Behind a robot's elbow the cable sleeve arches over to the wrist motors, and its last clamp needs something to stand on. Sizes are in mm: x out from the housing's side pad, y up and z forward from the rear pad screw.
- Side pad: flat, with two M6 threads at z = 0 and 20. It ends at z = -11; behind that there is air.
- Clamp: a 36 wide strap across the sleeve, centred at x = 55, z = -56, on a level surface at y = 29. Two M6 x 10 screws 92 apart along z go through its 3 mm feet, which are 112 long over all. There is no room for nuts.
- Hirers pull on the sleeve: allow 200 N upward.
- Indoors, chips and splashes. 3,000 a year.

The clamp sits out to the side of the pad and behind it, so the support must overhang both ways. One bend does that: a foot against the pad and a shelf standing out 76 mm from it, both 144 mm long. The corner between them makes an L section that carries the overhang, so no gusset is needed.

The shelf holds the clamp's whole footprint, with 3 mm left beyond the strap's outer edge.

It is 6 mm mild steel. The clamp's M6 x 10 screws pass 3 mm feet and then have 7 mm, so the shelf itself is tapped, one diameter deep, and nuts drop out.

A pull of 200 N acts 76 mm behind the front pad screw. The two stand 20 mm apart, so the rear one sees 200 · 76 / 20 = 760 N sideways, which friction under a tightened M6 holds. The piece is laser-cut, bent once on the brake and painted. The sleeve lies on the bare shelf and crosses its outer edge at x = 76, 3 mm from the strap. Left square, that edge would chafe the sleeve as the elbow moves, so before painting its upper corner is rounded to 2 mm, which leaves 1 mm of flat beyond the strap, and the other cut edges are broken 0.5 mm.

The model, in OpenSCAD:

```openscad
/*
Clamp shelf.

Here x points up from the pad screws and y out from the pad: the brief's y and x.
z points backward, from 42 behind the rear pad screw.
*/

$fn = 96;
eps = 0.5;

CLEAR_6 = 6.6;
CLAMP_SPAN = 92;
CLAMP_FEET = [-CLAMP_SPAN / 2, CLAMP_SPAN / 2];
SIDE_PAD = 143;
SHELF_SCREWS_AT = 49;
SHELF_TOP = 78;
ELBOW_CLAMP_AT = 198;

PLATE = 6;
start = -12;
foot = SHELF_TOP - SHELF_SCREWS_AT - PLATE / 2;  // middle of the shelf's thickness
leg = 76;
width = 144;
screws = [-42, -62];
thread = 6;

bend = 1.5 * PLATE;  // at the middle of the thickness
sleeve_edge = 2;

// The room to the left of the strip's path, grown by half the thickness on the outside
module bend_side(side, past = 0) {
    hull() {
        translate([foot - bend, PLATE / 2 + bend])
            circle(bend + side);
        translate([start - past, PLATE / 2 - side])
            square([eps, leg + past - PLATE / 2 + side]);
        children();
    }
}

module profile() {
    difference() {
        bend_side(PLATE / 2)
            // the upper corner of the shelf's outer edge; the other cut edges are broken 0.5 before painting
            translate([foot + PLATE / 2 - sleeve_edge, leg - sleeve_edge])
                circle(sleeve_edge);
        bend_side(-PLATE / 2, eps)
            translate([foot - PLATE / 2 - eps, leg])
                square(eps);
    }
}

difference() {
    linear_extrude(height = width, center = true)
        profile();

    // pad screws
    for (z = screws)
        translate([start + 12, -eps, z])
            rotate([-90, 0, 0])
                cylinder(d = CLEAR_6, h = PLATE + 2 * eps);

    // threads for the sleeve clamp
    for (z = CLAMP_FEET)
        translate([foot - PLATE / 2 - eps, ELBOW_CLAMP_AT - SIDE_PAD, 14 + z])
            rotate([0, 90, 0])
                cylinder(d = thread, h = PLATE + 2 * eps);
}
```
